A hand lever moves the cross slide of a wafer-printing machine from side to side. It turns on an 8 mm shoulder screw between thrust washers 18 mm across. Measured from that pivot along one straight line, it carries an upright drive pin at 70 mm and the stem of a ball knob at 230 mm; both have M6 x 0.75 threads 4.8 mm long and enter from above. It swings about 40° in a flat gap 7 mm high, whose lowest 1 mm the lower washer takes, and other parts stay at least 11 mm from its centre line. Normal effort is 5 N at the knob, but someone may shove it with 100 N when the slide is already at its stop. The room is a clean one, bare hands touch the lever, and we need 30 a year.

The gap decides the form: a flat bar. With 1 mm gone to the washer, 5 mm of plate leaves 1 mm free above and still takes the full 4.8 mm of both threads. The flat outline is a laser job. The three holes are not: in the steel chosen below, the beam would harden their walls and spoil the reamer and the taps. They are drilled, 7.8 mm at the pivot and 5.25 mm for the threads; afterwards the pivot hole is reamed to 8 and the other two are tapped. The model below still has the holes at 8 and 6 mm, not at these drilled sizes.

The bar is 14 mm wide, 7 mm to each side of the centre line where 11 is free. Both ends widen to 18 mm, so that the thrust washers bear on their whole face and the knob's stem has metal around it.

The worst section is at the drive pin. A 100 N shove bends it with 100 × 160 = 16,000 N mm. Less the 6 mm hole and the broken edges, the section modulus is 147 mm³, so the stress is 109 MPa. Mild steel would carry that about twice over. I use 42CrMo4, bought heat treated, because a shove is hard to bound and a bent lever would rub in its gap. Chrome plating suits bare hands and a clean room. It would leave a sharp edge sharp, though, so along the bar and round the knob's end the edges are first ground to a 0.5 mm chamfer. Round the pivot they are only deburred: a chamfer there would cut the washers' face from 18 to 17 mm.

The part in build123d (millimetres):

```python
"""X lever."""

from build123d import *

LEVER_T = 5
LEVER_W = 14
LEVER_EDGE = 0.5
X_LEVER_L = 230
X_LEVER_ARM = 70
X, Y, Z = Vector(1, 0, 0), Vector(0, 1, 0), Vector(0, 0, 1)
ADD = Mode.ADD
CUT = Mode.SUBTRACT
SKETCH_PLANES = {"X": (Plane.YZ, X), "Y": (Plane.XZ, Y), "Z": (Plane.XY, Z)}
HERE = Location()


def span(size):
    """From and to: a single number is a width about zero."""
    return tuple(sorted(size)) if isinstance(size, (tuple, list, range)) else (-size / 2, size / 2)


def point(place, *xyz):
    return (place * Pos(*xyz)).position


def heading(place, way):
    return point(place, way) - place.position


def pull(sketch, axis, length, mode, at):
    plane, way = SKETCH_PLANES[axis]
    start, end = span(length)
    extrude(at * Pos(way * start) * (plane * sketch), amount=end - start, dir=heading(at, way), mode=mode)


def rods(axis, d, spots, length, mode=ADD, at=HERE):
    """A pattern of circles."""
    with BuildSketch(mode=Mode.PRIVATE) as profile, Locations(*spots):
        Circle(d / 2)
    pull(profile.sketch, axis, length, mode, at)


def drill(axis, d, spots, length, at=HERE):
    rods(axis, d, spots, length, CUT, at)


def slots(axis, overall, width, spots, length, angle=0, mode=CUT, at=HERE):
    with BuildSketch(mode=Mode.PRIVATE) as profile, Locations(*spots):
        SlotOverall(overall, width, rotation=angle)
    pull(profile.sketch, axis, length, mode, at)


def lever(length, pin):
    """Its edges are broken for the hand, but not round the pivot, where the thrust washers bear on the whole face."""
    with BuildPart(mode=Mode.PRIVATE) as bar:
        slots("Z", length + LEVER_W, LEVER_W, [(length / 2, 0)], (0, LEVER_T), mode=ADD)
        chamfer(bar.faces().filter_by(Axis.Z).edges(), LEVER_EDGE)
    with BuildPart(mode=Mode.PRIVATE) as knob_end:
        rods("Z", 18, [(length, 0)], (0, LEVER_T))
        chamfer(knob_end.faces().filter_by(Axis.Z).edges(), LEVER_EDGE)
    add(bar.part)
    add(knob_end.part)
    rods("Z", 18, [(0, 0)], (0, LEVER_T))
    drill("Z", 8, [(0, 0)], (0, LEVER_T))
    drill("Z", 6, [(length, 0), pin], (0, LEVER_T))


with BuildPart() as part:
    lever(X_LEVER_L, (X_LEVER_ARM, 0))

result = part.part
```
